Behind a robot servo motor's frame, this housing holds the brake, rear bearing and encoder and sheds the brake's 26 W. From its joint face and the shaft axis, with x to the right and y up as seen from behind: the frame is 130 mm square with four flats 80 mm wide, its corners cut back between them to a 64 mm radius to clear the motor's mounting bolts, and has a 120 mm bore to seal, M6 threads at (-33.5, 58) and every 90° on, and a 6 mm dowel at (33.5, 58); the brake is 113 mm across, rests 28 mm back on three M4 screws (105 mm circle; 30°, 150°, 270°), ends at 39 mm, and has a 59 mm recess round the bearing; the bearing's sleeve, 51 mm outside, runs from 26.5 to 44.2 mm. Outside sit an encoder with a 36 mm pilot bore at 47.5 mm (four M2.5, 57.2 mm circle, from 0°), its sealed cover at 44.8 mm (four M3, 76 mm circle, from 56°), and a signal connector (four M2.5, 14 mm square, one side facing the axis) with a 10 mm spigot at radius 47.5 mm, 285°, whose wires pass under that seal. Loads are 240 N and 26 N·m; 12,000 a year, IP67.

Fins, a deep room and many bosses in one piece at this volume call for die casting, in A380.

- Seven fins stand on each of three sides and six on top, 2.6 mm thick at a 7.5 mm pitch, tapered to leave the die.
- The brake's 113 mm pilot and the 51 mm bearing seat both open forwards, so one chucking turns them true to each other.
- The bearing hub is 56.8 mm across at its mouth and, with its draft, 57.6 mm at its root, which leaves 1.1 to 0.7 mm a side in the brake's recess.
- The back wall is 4 mm. A channel 6.6 x 2.8 mm is cast in its inner face for the signal wires, leaving 2 mm of metal under the cover's seal. A 3.5 mm hole brings the wires up inside the cover.
- One cut faces the encoder and connector seats together at 47.5 mm.
- The cover's four M3 holes are tapped right through the 4.8 mm wall, outside the cover's seal. Blind holes over a 1 mm floor would keep little more than 2 mm of thread, and the brake, 1 mm from the wall, leaves no room for bosses inside. So the screws go in with anaerobic thread sealant, on clean threads and afresh each time the cover has been off. Put in dry, they would let water in to the brake, and the motor would not be IP67.
- Thick places in the 19 mm plate are cored.
- A square post with an M4 thread stands beside the top fins.

CAD program (build123d, mm):

```python
"""Rear housing. The joint face is z = 0, with +z toward the encoder and y up."""

import functools
import math
from build123d import *

SQUARE = 130
BAND, WAIST_R = 80, 64  # the four flats, and the round between them that clears the mounting bolts
REAR_BORE = 120
SLIP = 0.04  # clearance of a pilot, taken off the spigot
STOCK = 0.6  # on the faces of a die casting that are machined
LEAD_IN = 0.5
QUARTERS = (0, 90, 180, 270)
TIE_X, TIE_Y = -33.5, 58  # a main screw; the other three follow round the axis
DOWEL_D, DOWEL_L = 6, 12  # clocks each end housing, opposite the top main screw
DOWEL_PLACE = (-TIE_X, TIE_Y)
DOWEL_ROOM = DOWEL_L / 2 + 0.5
DOWEL_SLOT_L, DOWEL_SLOT_W = DOWEL_D + 0.6, DOWEL_D + 0.05  # in each end housing, along the radius, so that the spigot alone centres it
JOINT_L, JOINT_GROOVE, JOINT_GROOVE_W = 4.5, 1.6, 2  # spigots in the frame and their O-ring grooves
O_RING_ROOM = 1.15
PITCH = {2.5: 0.45, 3: 0.5, 4: 0.7, 5: 0.8, 6: 1}
CORE_D = {2.5: 2.05, 3: 2.5, 4: 3.3, 5: 4.2, 6: 5}
CLEAR_D = {2.5: 2.9, 3: 3.4, 4: 4.5, 6: 6.6}
FLANGE_T = 12
LINER_WALL = 2
FRAME_L = 72
REAR_AT = FLANGE_T + FRAME_L
REAR_BEARING = (20, 47, 14, 28.6)  # 6204
REAR_BEARING_AT, WAVE_H, LINER_LIP = 111, 2.2, 1
BRAKE_AT = 99
BRAKE_OD = 113
BRAKE_CIRCLE = 105
BRAKE_ANGLES = (30, 150, 270)
BRAKE_THREAD = 8.1
SCALLOP_FLOOR = 13
PLATE_T, PLATE_PARTING, PARTING_STEP = 19, 7.5, 0.2
BARREL_R, BARREL_END, END_R, END_FACE, END_WALL = 62, 29, 50, 44, 4
FINS, FIN_PITCH, FIN_T, FIN_R, FIN_NOSE, FIN_BLEND, FIN_DRAFT = 7, 7.5, 2.6, 64, 6, 1.5, 0.8
TIE_RELIEF_D = 16
POST_FROM, POST_TO, POST_END, POST_HOLE, POST_THREAD = 20, 31.5, 42.5, (26, 56.5), 8
PLATE_CORE, SMALL_CORE, POST_CORE, POST_CORE_END, POST_HOLLOW, POST_HOLLOW_END = (25, 59), (18, 60.3), (26, 59.5), 27, (25, 46.2), 38.5  # cores in the thick places
EAR_R, EAR_FROM, EAR_TO, EAR_END = 54.5, 14, 38, 46.5
PAD_H, PAD_D, PAD_LOBE = 0.8, 69, (-15, 24, 36.5)
PAD_ARM = (-47.5, -15, 13.5)
COVER_CIRCLE, COVER_TURN = 76, 56  # four M3 holes in the pad, for the encoder's cover
BOSS_D, BOSS_END, PILOT_D, PILOT_H, REAR_THROAT_D = 62, 47.5, 36, 2, 24
REAR_HUB_FROM, REAR_HUB_D, BRAKE_PILOT_FROM, BRAKE_PAD_W = 26.5, 57, 22, 7.6
ROOM_MOUTH_R, ROOM_R, ROOM_CONE_FROM, ROOM_FLOOR_R = 57.4, 56.9, 30.8, 48.4  # the cast room round the brake
BASE_CIRCLE = 57.2
BASE_THREAD = 5.2
SIGNAL_ANGLE, SIGNAL_R, SIGNAL_BOSS, SIGNAL_PILOT_D, SIGNAL_RING_D = 285, 47.5, 20.6, 10, 14
SIGNAL_HOLES = 14
CHANNEL_FROM, CHANNEL_W, CHANNEL_DEEP = 29.2, 6.6, 2.8  # cast in the floor of the brake's room
WAY_R = 28.4
WAY_D = 3.5
WAY_DEEP = 8
BELOW = (Align.CENTER, Align.CENTER, Align.MAX)


def polar(r, angle):
    return (r * math.cos(math.radians(angle)), r * math.sin(math.radians(angle)))


def swung(point, angle):
    c, s = polar(1, angle)
    return (point[0] * c - point[1] * s, point[0] * s + point[1] * c)


def ring_of(circle, angles):
    return [polar(circle / 2, a) for a in angles]


TIES = [swung((TIE_X, TIE_Y), a) for a in QUARTERS]
PORTS = [swung(DOWEL_PLACE, a) for a in QUARTERS]
PLATE_CORES = [swung((side * PLATE_CORE[0], PLATE_CORE[1]), a) for a in QUARTERS for side in (-1, 1) if (a, side) != (0, 1)]
SMALL_CORES = [swung((side * SMALL_CORE[0], SMALL_CORE[1]), a) for a in QUARTERS for side in (-1, 1)]
COVER_SCREWS = ring_of(COVER_CIRCLE, [a + COVER_TURN for a in QUARTERS])
BRAKE_SCREWS = ring_of(BRAKE_CIRCLE, BRAKE_ANGLES)
BASE_SCREWS = ring_of(BASE_CIRCLE, QUARTERS)
SIGNAL, WAY = polar(SIGNAL_R, SIGNAL_ANGLE), polar(WAY_R, SIGNAL_ANGLE)
SIGNAL_CORNERS = [(x * SIGNAL_HOLES / 2, y * SIGNAL_HOLES / 2) for x in (-1, 1) for y in (-1, 1)]
SIGNAL_SCREWS = [swung((SIGNAL_R + x, y), SIGNAL_ANGLE) for x, y in SIGNAL_CORNERS]


def outline(points, plane=Plane.XY):
    """A face through the points; a third number rounds that corner."""
    with BuildSketch(plane) as face:
        with BuildLine():
            Polyline(*[p[:2] for p in points], close=True)
        make_face()
        for x, y, r in (p for p in points if len(p) > 2):
            fillet(face.vertices().sort_by_distance((x, y, 0))[0], r)
    return face.sketch


def half_section(points):
    """The half section of a round piece, from (radius, z)."""
    return outline(points, Plane.XZ)


def hole_section(d, depth, core=None, point=True):
    """A blind hole down from z = 0; with a core it is tapped, and the drill goes 1.5 pitches further."""
    if core:
        deep = depth + drill_over(d)
        return [(0, 0), (d / 2, 0), (d / 2, -depth), (core / 2, -depth), (core / 2, -deep), (0, -deep - 0.3 * core)]
    return [(0, 0), (d / 2, 0), (d / 2, -depth), (0, -depth - 0.3 * d * point)]


def drill_over(d):
    return round(1.5 * PITCH[d] + 0.1, 1)


@functools.cache
def blind(d, depth, tapped=False, point=True):
    with BuildPart() as hole:
        revolve(half_section(hole_section(d, depth, CORE_D[d] if tapped else None, point)), Axis.Z)
    return hole.part


def on(z, places, down=False):
    """Places on the plane at z; down turns them over, for holes that enter from below."""
    return [Location((x, y, z), (180 * down, 0, 0)) for x, y in places]


def joint_spigot(bore, face, way):
    """The spigot that enters the frame, from its root on the joint face to its end."""
    r, g = (bore - SLIP) / 2, bore / 2 - O_RING_ROOM
    steps = [(r, 0), (r, JOINT_GROOVE), (g, JOINT_GROOVE), (g, JOINT_GROOVE + JOINT_GROOVE_W), (r, JOINT_GROOVE + JOINT_GROOVE_W), (r, JOINT_L - 0.4), (r - 0.4, JOINT_L)]
    return [(x, face + way * z) for x, z in steps]


def bore_mouth(d, z, way):
    """The lead-in of a bore that runs from z in that way."""
    return [(d / 2 + LEAD_IN, z), (d / 2, z + way * LEAD_IN)]


def dowel_slot():
    with BuildSketch() as slot:
        with Locations(DOWEL_PLACE):
            SlotOverall(DOWEL_SLOT_L, DOWEL_SLOT_W, rotation=math.degrees(math.atan2(DOWEL_PLACE[1], DOWEL_PLACE[0])))
    return slot.sketch


def cross_outline(inset=0):
    with BuildSketch() as cross:
        Circle(WAIST_R - inset)
        Rectangle(SQUARE - 2 * inset, BAND - 2 * inset)
        Rectangle(BAND - 2 * inset, SQUARE - 2 * inset)
    return cross.sketch


SWING = 100  # a radius outside all corners
REAR_SEAT_D = REAR_BEARING[1] + 2 * LINER_WALL
BRAKE_SEAT = BRAKE_AT + SCALLOP_FLOOR - REAR_AT
REAR_SEAT_END = REAR_BEARING_AT + REAR_BEARING[2] + WAVE_H + LINER_LIP - REAR_AT
HOUSING_FRONT_CUT = [(SWING, 0), *joint_spigot(REAR_BORE, 0, -1), (50, -JOINT_L)]
HOUSING_PILOT_CUT = [(ROOM_R - 0.05, BRAKE_PILOT_FROM - 1.5), (BRAKE_OD / 2, BRAKE_PILOT_FROM), (BRAKE_OD / 2, BRAKE_SEAT), (ROOM_FLOOR_R - 0.5, BRAKE_SEAT)]
HOUSING_BORE_CUT = [(REAR_HUB_D / 2 + 1, REAR_HUB_FROM), *bore_mouth(REAR_SEAT_D, REAR_HUB_FROM, 1), (REAR_SEAT_D / 2, REAR_SEAT_END), (REAR_THROAT_D / 2, REAR_SEAT_END), (REAR_THROAT_D / 2, BOSS_END + PILOT_H + 1)]
BOSS_REACH = SIGNAL_R + SIGNAL_BOSS / 2 + 2  # one cut faces the seats of the encoder and of the signal receptacle
HOUSING_BOSS_CUT = [(BOSS_REACH, BOSS_END), ((PILOT_D - SLIP) / 2, BOSS_END), ((PILOT_D - SLIP) / 2, BOSS_END + PILOT_H - LEAD_IN), ((PILOT_D - SLIP) / 2 - LEAD_IN, BOSS_END + PILOT_H), (REAR_THROAT_D / 2 - 1, BOSS_END + PILOT_H)]


def fin_root(x, z, r):
    """The blend at the root of a fin, where the barrel has that radius; both its ends dip into the metal."""
    half, barrel = FIN_T / 2 - (z - PLATE_T) * math.tan(math.radians(FIN_DRAFT)), lambda u: math.sqrt(r**2 - u**2)
    with BuildSketch(Plane.XY.offset(z)) as root:
        with BuildLine():
            ends = []
            for side in (-1, 1):
                flank, out = x + side * half, x + side * (half + FIN_BLEND)
                corner, top, foot = Vector(flank, barrel(flank)), Vector(flank - side * 0.15, barrel(x) + FIN_BLEND), Vector(out, barrel(out) - 0.15)
                ThreePointArc(top, corner + (top + foot - 2 * corner) * 0.33, foot)
                ends.append((top, foot))
            Line(ends[0][0], ends[1][0])
            Polyline(ends[0][1], (x, barrel(x) - 2), ends[1][1])
        make_face()
    return root.sketch


@functools.cache
def housing_fin(k):
    """Thinner toward its tip, with a round edge, a round nose and a blended root."""
    x = (k - (FINS - 1) / 2) * FIN_PITCH
    nose = [(0, PLATE_T - 1), (FIN_R + 1, PLATE_T - 1), (FIN_R - 0.6, END_FACE - 0.5, FIN_NOSE), (0, END_FACE - 0.5)]
    with BuildPart() as fin:
        with BuildSketch(Plane.XY.offset(PLATE_T - 0.5)):
            with Locations((x, math.sqrt(FIN_R**2 - x**2))):
                RectangleRounded(FIN_T, 24, FIN_T / 2 - 0.1, align=(Align.CENTER, Align.MAX))
        extrude(amount=END_FACE - PLATE_T + 1, taper=FIN_DRAFT)
        loft([fin_root(x, z, r) for z, r in ((PLATE_T - 0.7, BARREL_R + 0.25), (BARREL_END, BARREL_R - 0.35), (END_FACE, END_R))], ruled=True)
        revolve(half_section(nose), Axis.Z, mode=Mode.INTERSECT)
    return fin.part


@functools.cache
def housing_room():
    """The core that forms the inside; it leaves three pads for the brake"""
    k, floor, pilot, seat = STOCK, END_FACE - END_WALL, BRAKE_OD / 2, REAR_SEAT_D / 2
    section = [(0, -JOINT_L - k), (ROOM_MOUTH_R, -JOINT_L - k), (ROOM_R, BRAKE_PILOT_FROM - 3), (pilot - k + 0.2, BRAKE_PILOT_FROM - 1.5), (pilot - k - 0.1, ROOM_CONE_FROM), (ROOM_FLOOR_R, floor, 2),
               (REAR_HUB_D / 2 + 0.3, floor, 1.5), (REAR_HUB_D / 2 - 0.1, REAR_HUB_FROM - k), (seat - k + 0.2, REAR_HUB_FROM - k), (seat - k - 0.3, REAR_SEAT_END - k, 1),
               (REAR_THROAT_D / 2 - k, REAR_SEAT_END - k), (REAR_THROAT_D / 2 - k - 0.3, BOSS_END + PILOT_H + k), (0, BOSS_END + PILOT_H + k)]
    with BuildPart() as room:
        revolve(half_section(section), Axis.Z)
        with BuildSketch(Plane.XY.offset(floor + 0.5)):
            for a in BRAKE_ANGLES:
                with Locations(polar(BRAKE_CIRCLE / 2 + 5, a)):
                    SlotCenterToCenter(10, BRAKE_PAD_W + 0.6, rotation=a)
        extrude(amount=BRAKE_SEAT - k - floor - 0.5, taper=1.5, mode=Mode.SUBTRACT)
    return room.part


@functools.cache
def signal_core():
    """On the room's core: a pin for the signal receptacle's hole, and a rib for its lead's channel"""
    floor = END_FACE - END_WALL
    with BuildPart() as core:
        with BuildSketch(Plane.XY.offset(BOSS_END + STOCK)):
            with Locations(SIGNAL):
                Circle(SIGNAL_PILOT_D / 2 - 0.5)
        extrude(amount=ROOM_CONE_FROM - BOSS_END - STOCK, taper=-2.5)
        with BuildSketch(Plane.XY.offset(floor - 2)):
            with Locations(polar((CHANNEL_FROM + SIGNAL_R) / 2, SIGNAL_ANGLE)):
                RectangleRounded(SIGNAL_R - CHANNEL_FROM + 0.4, CHANNEL_W + 0.4, 1.2, rotation=SIGNAL_ANGLE)
        extrude(amount=CHANNEL_DEEP + 2, taper=3)
    return core.part


@functools.cache
def housing_casting():
    k = STOCK
    outside = [(0, -JOINT_L - k), (REAR_BORE / 2 + k - 0.1, -JOINT_L - k), (REAR_BORE / 2 + k + 0.1, -k), (BARREL_R + 0.3, -k), (BARREL_R + 0.3, PLATE_T - 1), (BARREL_R - 0.1, BARREL_END, 3), (END_R, END_FACE, 1),
               (BOSS_D / 2 + 0.2, END_FACE), (BOSS_D / 2, BOSS_END + k), (PILOT_D / 2 + k + 0.1, BOSS_END + k), (PILOT_D / 2 + k, BOSS_END + PILOT_H + k), (0, BOSS_END + PILOT_H + k)]
    with BuildPart() as casting:
        parting = Plane.XY.offset(PLATE_PARTING)  # the dies meet in a small step round the plate
        extrude(parting * cross_outline(), amount=PLATE_T - PLATE_PARTING, taper=1.2)
        extrude(parting * cross_outline(PARTING_STEP), amount=-PLATE_PARTING - k, taper=1.2)
        revolve(half_section(outside), Axis.Z)
        add([Rot(0, 0, a) * housing_fin(k) for a in QUARTERS for k in range(FINS - (a == 0))])  # on top, the post takes the last fin's place
        with BuildSketch(Plane.XY.offset(PLATE_T - 1)):  # the square post beside the top fins
            with Locations(((POST_FROM + POST_TO) / 2, SQUARE / 2 - 0.3)):
                RectangleRounded(POST_TO - POST_FROM + 0.6, 28, 0.8, align=(Align.CENTER, Align.MAX))
        extrude(amount=POST_END - PLATE_T + 1, taper=1)
        with BuildSketch(Plane.XY.offset(BARREL_END + 5)):  # two ears on the end face
            Circle(EAR_R)
            Circle(END_R - 1.2, mode=Mode.SUBTRACT)
            with BuildSketch(mode=Mode.INTERSECT):
                for a, b in ((EAR_FROM, EAR_TO), (180 - EAR_TO, 180 - EAR_FROM)):
                    add(outline([polar(END_R / 2, a), polar(SWING, a), polar(SWING, b), polar(END_R / 2, b)]))
        extrude(amount=EAR_END - BARREL_END - 5, taper=2)
        with BuildSketch(Plane.XY.offset(END_FACE - 0.2)):  # the pad round the boss
            Circle(PAD_D / 2)
            for a in QUARTERS:
                add(outline([swung(p, a) + r for p, r in (((PAD_LOBE[0], 0), ()), ((PAD_LOBE[1], 0), ()), ((PAD_LOBE[1], PAD_LOBE[2]), (2,)), ((PAD_LOBE[0], PAD_LOBE[2]), (2,)))]))
            add(outline([(0, PAD_ARM[2]), (PAD_ARM[0], PAD_ARM[2], 2), (PAD_ARM[0], PAD_ARM[1] + 2, 2), (0, PAD_ARM[1] + 2)]))
        extrude(amount=PAD_H + 0.2)
        with BuildSketch(Plane.XY.offset(BARREL_END + 2)):  # the signal receptacle's boss
            with Locations(SIGNAL):
                RectangleRounded(SIGNAL_BOSS + 0.8, SIGNAL_BOSS + 0.8, 3.7, rotation=SIGNAL_ANGLE)
        extrude(amount=BOSS_END + k - BARREL_END - 2, taper=1.5)
        with BuildSketch(Plane.XY.offset(END_FACE)):  # room for the main screws' heads
            with Locations(TIES):
                Circle(TIE_RELIEF_D / 2 + 0.4)
        extrude(amount=PLATE_T - END_FACE, taper=1.2, mode=Mode.SUBTRACT)
        add(housing_room(), mode=Mode.SUBTRACT)
        add(signal_core(), mode=Mode.SUBTRACT)
        with BuildSketch(Plane.XY.offset(-k)):  # cored corners
            with Locations(PORTS[1:]):
                Circle(3.5)
            with Locations(DOWEL_PLACE):
                Circle(DOWEL_D / 2 - 0.3)
            with Locations(PLATE_CORES):
                Circle(2.3)
            with Locations(SMALL_CORES):
                Circle(1.8)
        extrude(amount=PLATE_T - 3, taper=2.5, mode=Mode.SUBTRACT)
        with BuildSketch(Plane.XY.offset(-k)):
            with Locations(TIES):
                Circle(CLEAR_D[6] / 2 - 0.3)
        extrude(amount=PLATE_T + k, taper=1.5, mode=Mode.SUBTRACT)
        with BuildSketch(Plane.XY.offset(-k)):  # one core reaches on into the post
            with Locations(POST_CORE):
                Circle(3)
        extrude(amount=POST_CORE_END + k, taper=1.5, mode=Mode.SUBTRACT)
        with BuildSketch(Plane.XY.offset(POST_CORE_END)):
            with Locations(POST_HOLLOW):
                Circle(3.2)
        extrude(amount=POST_HOLLOW_END - POST_CORE_END, taper=3, mode=Mode.SUBTRACT)
        with BuildSketch(Plane.XY.offset(POST_END)):
            with Locations(POST_HOLE):
                Circle(CORE_D[4] / 2 - 0.1)
        extrude(amount=-POST_THREAD - 1, taper=2, mode=Mode.SUBTRACT)
    return casting.part


with BuildPart() as housing:
    add(housing_casting())
    for cut in ([*HOUSING_FRONT_CUT, (50, -20), (SWING, -20)], [*HOUSING_PILOT_CUT, (HOUSING_PILOT_CUT[-1][0], 10), (HOUSING_PILOT_CUT[0][0], 10)],
                [*HOUSING_BORE_CUT, (0, BOSS_END + PILOT_H + 1), (0, 0), (REAR_HUB_D / 2 + 1, 0)], [*HOUSING_BOSS_CUT, (REAR_THROAT_D / 2 - 1, 60), (BOSS_REACH, 60)]):
        revolve(half_section(cut), Axis.Z, mode=Mode.SUBTRACT)
    with Locations(on(PLATE_T, TIES)):
        Hole(CLEAR_D[6] / 2)
    with Locations(on(BRAKE_SEAT, BRAKE_SCREWS, down=True)):
        add(blind(4, BRAKE_THREAD, tapped=True), mode=Mode.SUBTRACT)
    with Locations(on(END_FACE + PAD_H, COVER_SCREWS)):  # tapped through to the brake's room, so thread sealant goes on their screws
        Hole(1.5)
    extrude(dowel_slot(), amount=DOWEL_ROOM, mode=Mode.SUBTRACT)
    with Locations(on(BOSS_END, BASE_SCREWS + SIGNAL_SCREWS)):
        add(blind(2.5, BASE_THREAD, tapped=True), mode=Mode.SUBTRACT)
    with Locations((*SIGNAL, BOSS_END)):  # the signal receptacle's pilot and O-ring, and the way of its lead
        Cylinder(SIGNAL_PILOT_D / 2, WAY_DEEP, align=BELOW, mode=Mode.SUBTRACT)
        Cylinder(SIGNAL_RING_D / 2, O_RING_ROOM, align=BELOW, mode=Mode.SUBTRACT)
    with Locations((*WAY, BOSS_END)):
        Cylinder(WAY_D / 2, WAY_DEEP, align=BELOW, mode=Mode.SUBTRACT)
    with Locations(on(POST_END, [POST_HOLE])):
        add(blind(4, POST_THREAD, tapped=True), mode=Mode.SUBTRACT)

result = housing.part
```
